This door closes the battery bay in the underside of a robot vacuum. Datum: the middle of the bay, z up from the flat underside.
- It lies in a recess of 130.6 x 43.8 mm, 2 mm deep, joined to a second one of 37.8 x 22.8 mm centred at (37, −23), over the battery's plug.
- Above the recess the openings are 107 x 39 mm and, for the plug, 33 x 18 mm.
- Two 2.6 mm screws go in at (±59.6, 0). Their heads are 4.9 mm wide and 2.2 mm high. The base has a round pocket of 8.6 mm at each, with its seat at z 3.8.
- The 150 g pack starts at z 4 and rests on a foam pad of 90 x 26 x 3 mm that is glued to the door.
- Nothing may stand below the underside, which slides over sills.
- The owner changes the battery with a screwdriver. 50,000 a year.

The door has to be flush and stiff enough to hold the foam against the pack. I mould it in PC-ABS as a 2 mm plate that follows both recesses with 0.3 mm of play all round.

A 2.2 mm screw head can't sink into a 2 mm plate. So the plate forms a cup of 8 mm at each screw, reaching up into the base's pocket. The head lies in a hole of 5.4 mm, 2.2 mm deep, with 1.6 mm of plastic under it, and the cup lands on the seat at z 3.8.

Two ribs, 1.4 mm thick and 2 mm high, run along the bay's long sides. They stiffen the plate across its span and drop inside the 39 mm opening with about 0.4 mm of play. They end at z 4, level with the pack's underside. The pad's 3 mm is squeezed into 2 mm, so the pack can't rattle. Everything draws straight, with no slides.

The part in OpenSCAD (millimetres):

```openscad
// Battery door. Its screws lie sunk in two cups.
//
// It is drawn where it sits in the robot: the brief's datum, the middle of the bay at the underside, lies at (0, -52.5, 9).

$fn = 96;
eps = 0.01;

SIDES = [1, -1];  // left, right
THIN = 1.6;
DRAFT = 1.0;
RIB_DRAFT = 0.6;
CLEAR = 2.9;
BASE_Z = 9;
BAY_Y = -52.5;
BAY = [107, 39];
NICHE_AT = [37, -75.5];
NICHE = [33, 18];
DOOR = [130, 43.2, 2];
DOOR_CORNER = 4;
DOOR_LAP = 2.1;
DOOR_SCREW_X = 59.6;
DOOR_CUP = 8;
HEAD_SINK = [5.4, 2.2];
DOOR_Z = BASE_Z + DOOR[2];
DOOR_SEAT = BASE_Z + HEAD_SINK[1] + THIN;

function lean(height, draft) = abs(height) * tan(draft);

// A drafted rectangle with round corners, whose sizes hold at the start.
module block(size, start, end, corner, draft = DRAFT) {
    hull()
        for (x = SIDES, y = SIDES)
            translate([x * (size[0] / 2 - corner), y * (size[1] / 2 - corner), start])
                cylinder(h = end - start, r1 = corner, r2 = corner - lean(end - start, draft));
}

// A drafted rectangle whose sizes hold at its tip.
module rib(size, root, tip, draft = RIB_DRAFT) {
    more = lean(tip - root, draft);
    foot = [size[0] + 2 * more, size[1] + 2 * more];
    translate([0, 0, root])
        linear_extrude(height = tip - root, scale = [size[0] / foot[0], size[1] / foot[1]])
            square(foot, center = true);
}

// A drafted round whose diameter holds at its tip.
module boss(d, root, tip, draft = RIB_DRAFT) {
    translate([0, 0, root])
        cylinder(h = tip - root, d1 = d + 2 * lean(tip - root, draft), d2 = d);
}

// A rectangle about the battery bay, joined to the niche grown by a lap.
module plate() {
    translate([0, BAY_Y])
        block([DOOR[0], DOOR[1]], BASE_Z, DOOR_Z, DOOR_CORNER);
    translate(NICHE_AT)
        block([NICHE[0] + 2 * DOOR_LAP, NICHE[1] + 2 * DOOR_LAP], BASE_Z, DOOR_Z, DOOR_CORNER);
}

difference() {
    union() {
        plate();
        for (s = SIDES) {
            translate([0, BAY_Y + s * (BAY[1] / 2 - 1.1)])
                rib([BAY[0] - 8, 1.4], DOOR_Z - eps, DOOR_Z + 2);
            translate([s * DOOR_SCREW_X, BAY_Y])
                boss(DOOR_CUP, DOOR_Z - eps, DOOR_SEAT, DRAFT);
        }
    }
    for (s = SIDES)
        translate([s * DOOR_SCREW_X, BAY_Y]) {
            boss(HEAD_SINK[0], BASE_Z - eps, BASE_Z + HEAD_SINK[1], DRAFT);
            boss(CLEAR, BASE_Z - eps, DOOR_SEAT + eps, 0);
        }
}
```
